- Closes the rear of a robot's leg drive: holds the rotor's rear bearing, the brake and a round circuit board. 100 a year.
- Datum: the joint face to the motor housing, on the drive's axis. Sizes in mm.
- Motor housing: 126 outside, 94 bore. Eight M5 tie bolts on a 113 circle enter 10 deep.
- In it, ahead of the datum: the stator, 58 bore, from 2 on; the rotor, 57 across, from 5.8 on.
- Bearing 25 x 37 x 7: from 5.3 ahead of the datum to 1.7 behind. It must float axially on a wave spring 0.8 high, 60 N.
- Brake, 66 across: seats 3.5 behind, three M2.5 on a 60 circle.
- Board, 74 across: its rear face is 19.7 behind.
- Three motor leads, 3 thick, pass at radius 34.8.
- Frame plate: 22 behind, with a 97 bore. Screws on the same M5 circle enter 11 deep; two 5 mm dowels sit on it too.
- Angles in degrees, anticlockwise from the frame plate's cable slot, seen from the motor: M5 screws every 45 from 22.5; dowels 90 and 270; brake screws 60, 180 and 300; leads 99, 120 and 141.
- Peak torque 480 N m; indoors.

Bearing seat, front spigot and rear spigot must share one axis, so this is a turned part. Aluminium 6061 is light and takes the threads.

The front spigot is 93.96 in a 94 bore, the rear one 96.96 in 97. The bearing seat is 37.03, which lets the outer ring slide. It is 7.8 long for bearing and spring, and a small lip behind holds the spring.

A 5 mm web carries the bearing and gives the brake its face. Behind it, a pocket 94 wide and 20.5 deep takes brake and board.

The outer ring is 16 thick. Its M5 threads run through all 22, so tie bolts enter from the front and frame screws from the rear, 21 together. Eight screws at 6.5 kN hold 8 x 6.5 x 0.15 x 56.5 = 440 N m by friction, and the pressed dowels take the rest of the peak.

CAD program (build123d, mm):

```python
"""Rear housing 32. z = 0 is the drive's output face: the joint face to the motor housing lies at z = -90, and the rear looks toward -z."""

import math
from functools import cache
from types import SimpleNamespace
from typing import NamedTuple
from build123d import *

BEARINGS = {"6803": (17, 26, 5, 19.9), "6805": (25, 37, 7, 28.8)}  # bore, outside, width, inner ring
PILOT_PLAY = 0.04
SEAT_BOND = 0.03
PRESS = 0.012  # a ground journal in its bearing, m5
DOWEL_TIGHT = -0.01
LEAD = -0.4  # lead-in chamfer


class Module(NamedTuple):
    d: float  # housing
    pcd: float
    bolt: float
    count: int
    flange_d: float  # output
    flange_h: float
    out_pcd: float
    out_bolt: float
    pilot_d: float
    gear_len: float  # reducer
    nose: tuple  # length and diameter of its pilot, which lies in the plate that it is bolted to
    cup_d: float
    ratio: int
    stator_d: float  # motor
    stator_bore: float
    motor_len: float
    rear_len: float
    bearing: str
    seal: tuple  # bore and width of the lip seal on the rotor shaft
    dowels: tuple  # length of the two pins in the output, and of the two in the rear
    bore: float  # cable way
    brake_d: float
    brake_len: float
    board_d: float
    rated: float  # N m at the output: motor x ratio x 0.75, and no more than the gear bears on average
    peak: float
    watts: int
    grams: tuple  # reducer, motor


MODULES = {
    32: Module(126, 113, 5, 8, 80, 8, 62, 6, 36, 45, (19, 100), 82, 160, 94, 58, 36, 22, "6805", (23, 6), (26, 30), 17, 66, 10, 74, 280, 480, 750, (2800, 1050)),  # motor 3 N m
    25: Module(98, 88, 4, 8, 68, 6, 54, 5, 36, 45, (26, 78), 64, 120, 76, 47, 32, 22, "6805", (23, 6), (22, 30), 17, 66, 10, 74, 140, 215, 500, (1500, 600)),  # 1.6 N m
    20: Module(78, 70, 3, 6, 50, 3, 38, 4, 20, 33, (0, 0), 52, 160, 60, 37, 19, 16, "6803", (14, 3), (14, 22), 9, 44, 8, 48, 52, 100, 200, (780, 200)),  # 0.43 N m
    17: Module(66, 59, 3, 6, 42, 3, 31, 4, 20, 21, (0, 0), 44, 120, 50, 32, 17, 16, "6803", (14, 3), (14, 22), 9, 44, 8, 48, 22, 37, 120, (370, 130)),  # 0.25 N m
}
SPIGOT_H = 3
LIP_H = 2
BOARD_GAP = 4.6
PRELOAD_GAP = 0.8
LEAD_ANGLE = 120


def outline(corners, plane=Plane.XY):
    """A closed sketch through corners (u, v), (u, v, radius) or (u, v, -chamfer)."""
    with BuildSketch(plane) as sketch:
        Polygon(*[c[:2] for c in corners], align=None)
        for u, v, size in (c for c in corners if len(c) == 3 and c[2]):
            corner = sketch.vertices().sort_by_distance((u, v, 0))[0]
            fillet(corner, size) if size > 0 else chamfer(corner, -size)
    return sketch.sketch


def circle_of(pcd, count, start=0.0):
    return [(pcd / 2 * math.cos(a), pcd / 2 * math.sin(a)) for a in (math.radians(start + 360 * k / count) for k in range(count))]


def pegs(plane, spots, d, depth):
    """Cylinders that run from the plane against its normal."""
    return [Solid.make_cylinder(d / 2, depth, Plane(plane.from_local_coords(spot), x_dir=plane.x_dir, z_dir=-plane.z_dir)) for spot in spots]


def drill(plane, spots, d, depth):
    add(pegs(plane, spots, d, depth), mode=Mode.SUBTRACT)


@cache
def levels(size):
    """Heights of a module's faces, and the diameters that follow from its bearings."""
    m = MODULES[size]
    shaft, race, width, _ = BEARINGS[m.bearing]
    front = -m.flange_h - 1
    back = front - m.gear_len
    split = back - m.motor_len
    web = split - width / 2
    brake = web - m.brake_len
    return SimpleNamespace(front=front, shoulder=front - m.nose[0], back=back, split=split, web=web, brake=brake, board=brake - BOARD_GAP, rear=split - m.rear_len,
                           front_seat=back + SPIGOT_H - 1, rear_seat=web + 1 + PRELOAD_GAP, stator=back + SPIGOT_H - 1.5 - width, wave=back + SPIGOT_H + 1,
                           shaft=shaft, journal=shaft + PRESS, race=race + SEAT_BOND, width=width, collar=shaft + 2.5, tube=m.bore + 2.5, spigot=m.cup_d + 2,
                           lip=m.stator_d + 3, brake_pcd=m.brake_d - 6)


def bolt_spots(size, between_bolts=False):
    m = MODULES[size]
    return circle_of(m.pcd, m.count, 0 if between_bolts else 180 / m.count)


def dowel_spots(size, output):
    """Two pins between the bolts, clear of the cable slot along +x."""
    m = MODULES[size]
    return [circle_of(m.out_pcd if output else m.pcd, 1, way * 720 / m.count)[0] for way in (1, -1)]


def brake_spots(size):
    return circle_of(levels(size).brake_pcd, 3, 60)


def lead_d(size):
    return 3 if size > 20 else 1.8


def lead_spots(size, radius=None):
    """Where the motor's three leads pass the rear web and the brake."""
    radius = radius or (MODULES[size].brake_d + lead_d(size)) / 2 + 0.3
    return [circle_of(2 * radius, 1, LEAD_ANGLE + 21 * k)[0] for k in (-1, 0, 1)]


def rear_housing_profile(size):
    m, z = MODULES[size], levels(size)
    spigot, lip, hub, end = (m.stator_d - PILOT_PLAY) / 2, (z.lip - PILOT_PLAY) / 2, z.rear_seat + z.width, z.rear - LIP_H
    return [(z.race / 2, hub, LEAD), (z.race / 2 + 2, hub), (z.race / 2 + 2, z.split + 1.5), (spigot, z.split + 1.5, LEAD), (spigot, z.split),
            (m.d / 2, z.split, LEAD),
            (m.d / 2, z.rear, LEAD), (lip, z.rear), (lip, end, LEAD), (m.stator_d / 2, end), (m.stator_d / 2, z.web), (z.race / 2 - 1.5, z.web),
            (z.race / 2 - 1.5, z.rear_seat - PRELOAD_GAP), (z.race / 2, z.rear_seat - PRELOAD_GAP)]


size = 32

m = MODULES[size]
with BuildPart() as part:
    revolve(outline(rear_housing_profile(size), Plane.XZ), Axis.Z)
    drill(Plane.XY, bolt_spots(size), m.bolt, 120)
    drill(Plane.XY, dowel_spots(size, False), m.bolt + DOWEL_TIGHT, 120)
    drill(Plane.XY, brake_spots(size), 2.5, 120)
    drill(Plane.XY, lead_spots(size), round(lead_d(size) + 0.4, 1), 120)

result = part.part
```
